A servo knows its position only through a potentiometer, and this small coupling makes the potentiometer's shaft follow the output gear with no lost motion. It sits in a blind socket in the gear's underside, 3.16 x 5.16 mm with rounded corners and 2.8 mm deep, widened in the middle to a 4.4 mm circle; from the socket's mouth, the 3 mm shaft enters 2.6 mm on the same axis, with two flats 1.5 mm apart. The gear is lowered on to the shaft blind, the torque is only the potentiometer's friction, grease is present, and 50,000 are needed a year.

No lost motion means that the coupling must squeeze the flats, and it has to go on doing so for years. Acetal springs well and tolerates grease, and a straight-pull moulding gives the shape directly.

The block is 3.2 x 5.2 x 2.8 mm, so its ends press into the socket by 0.04 mm. Its slot is 1.46 mm wide, 0.04 mm less than the flats. The two walls beside the slot are 0.87 mm thick and lie in the socket's round part, where they are free to bend outward. The slot is 3.2 mm long, leaving the 3 mm shaft 0.1 mm at each end.

For the blind fit, a funnel widens the mouth by 0.4 mm a side. The opposite end has a 0.3 mm chamfer to start it in the socket.

The model, in build123d:

```python
"""Potentiometer key. Its walls spring on the potentiometer's flats, so that the sensor follows without play; a funnel leads the flats in."""

from build123d import *

KEY_WIDTH = 3.2
KEY_LENGTH = 5.2
KEY_HIGH = 2.8
KEY_CORNER = 0.8
KEY_SLOT = 3.2
KEY_GRIP = 0.04
KEY_LEAD = 0.4
SEAT_LEAD = 0.3
POT_FLATS = 1.5
UP = (Align.CENTER, Align.CENTER, Align.MIN)


def level(z):
    return Plane.XY.offset(z)


slot = POT_FLATS - KEY_GRIP
with BuildPart() as key:
    with BuildSketch():
        RectangleRounded(KEY_WIDTH, KEY_LENGTH, KEY_CORNER)
    extrude(amount=KEY_HIGH)
    chamfer(key.edges().group_by(Axis.Z)[-1], SEAT_LEAD)
    Box(slot, KEY_SLOT, KEY_HIGH, align=UP, mode=Mode.SUBTRACT)
    for z, flare in ((0, 2 * KEY_LEAD), (1.5 * KEY_LEAD, 0)):
        with BuildSketch(level(z)):
            Rectangle(slot + flare, KEY_SLOT + flare)
    loft(ruled=True, mode=Mode.SUBTRACT)

result = key.part
```
